- Covers a guard cabinet, and holds two things that have no other support at the top: the bar with the door's upper track, and a free-standing column.
- Datum: centre of the frame's top, x to the right, y to the rear.
- Frame: 1220 × 599 mm outside. Its two front corners are rounded to 40 mm, the rear ones to 4 mm.
- Front and rear rails: M6 T-slot nuts along y = ±279.5 mm.
- Track bar: M5 threads at x = ±160 and ±480 mm, y = −200 mm.
- Column: M8 thread at x = −5, y = 134.5 mm.
- One fitter lifts it on; under 8 kg.
- 12 a year, dry workshop, washable finish.

The two loose members below settle the hole pattern; the frame settles the outline. What remains is the sheet, and weight decides that. At 1220 × 599 × 3 mm, 5052 aluminium weighs 5.9 kg, where steel of that thickness would be about 17 kg.

It is laser-cut in one piece, since a joint would weaken its hold on the track bar and column.

- Six 6.6 mm holes, three along each rail at 510 mm spacing, tie the sheet to the frame.
- Four 5.5 mm holes carry the track bar, and one 9 mm hole steadies the column's head.
- Clearance holes let bar and column be lined up before tightening.
- Front corners follow the frame's 40 mm radius, so no sharp corner overhangs at head height.

The cut edges are broken on the router, then the sheet is powder-coated.

CAD program (build123d, mm):

```python
"""Roof. The brief's datum, the centre of the frame's top, lies here at x = -390, y = -155.5, z = 0; the sheet rises from it."""

from build123d import *

CLEARANCE = {2: 2.4, 3: 3.4, 4: 4.5, 5: 5.5, 6: 6.6, 8: 9}  # ISO 273, medium
PROFILE = 40
PROFILE_R = 4
INNER_RIGHT, INNER_FRONT, INNER_REAR = 180, -415, 104
INNER_LEFT = -960
INNER_W, INNER_DEPTH = INNER_RIGHT - INNER_LEFT, INNER_REAR - INNER_FRONT
MID_X, MID_Y = (INNER_LEFT + INNER_RIGHT) / 2, (INNER_FRONT + INNER_REAR) / 2
POST_Y = (INNER_FRONT - PROFILE / 2, INNER_REAR + PROFILE / 2)
COLUMN_AT = (-395, -21)
SHEET_T = 3
OUTER_W, OUTER_DEPTH = INNER_W + 2 * PROFILE, INNER_DEPTH + 2 * PROFILE
LONG_FIXINGS = [MID_X + s for s in (-510, 0, 510)]  # screws along the long rails
SILL_Y = -352
SILL_STEP = 14
SILL_BACK = 7
SILL_FIXINGS = (-480, -160, 160, 480)
FACES = {"+X": (1, 0, 0), "-X": (-1, 0, 0), "+Y": (0, 1, 0), "-Y": (0, -1, 0), "+Z": (0, 0, 1), "-Z": (0, 0, -1)}
SILL_SCREW_Y = (SILL_BACK - SILL_STEP) / 2


def drill(sets):
    for h in sets:
        with Locations(*[Plane(p, z_dir=FACES[h.face]) for p in h.at]):
            if h.bore[0]:
                CounterBoreHole(h.d / 2, h.bore[0] / 2, h.bore[1], h.depth)
            elif h.sink:
                CounterSinkHole(h.d / 2, h.sink / 2, h.depth, 90)
            else:
                Hole(h.d / 2, h.depth)
            if h.kind == "tap" and h.blind:  # the core hole runs three pitches on
                Hole((h.d - h.pitch) / 2, h.depth + 3 * h.pitch)


def pierce(points, d, length=0, angle=0):
    with Locations(*points):
        if length:
            SlotOverall(length, d, angle, mode=Mode.SUBTRACT)
        else:
            Circle(d / 2, mode=Mode.SUBTRACT)


ROOF_SCREWS = [(x, y) for y in POST_Y for x in LONG_FIXINGS]
HEADER_SCREWS = [(MID_X + x, SILL_Y + SILL_SCREW_Y) for x in SILL_FIXINGS]


def roof_outline():
    with BuildSketch() as outline:
        with Locations((MID_X, MID_Y)):
            Rectangle(OUTER_W, OUTER_DEPTH)
        fillet(outline.vertices().group_by(Axis.Y)[0], PROFILE)
        fillet(outline.vertices().group_by(Axis.Y)[-1], PROFILE_R)
        pierce(ROOF_SCREWS, CLEARANCE[6])
        pierce(HEADER_SCREWS, CLEARANCE[5])
        pierce([COLUMN_AT], CLEARANCE[8])
    return outline.sketch


outline = roof_outline()
thickness = SHEET_T
holes = ()

with BuildPart() as plate:
    extrude(outline, thickness)
    drill(holes)

result = plate.part
```
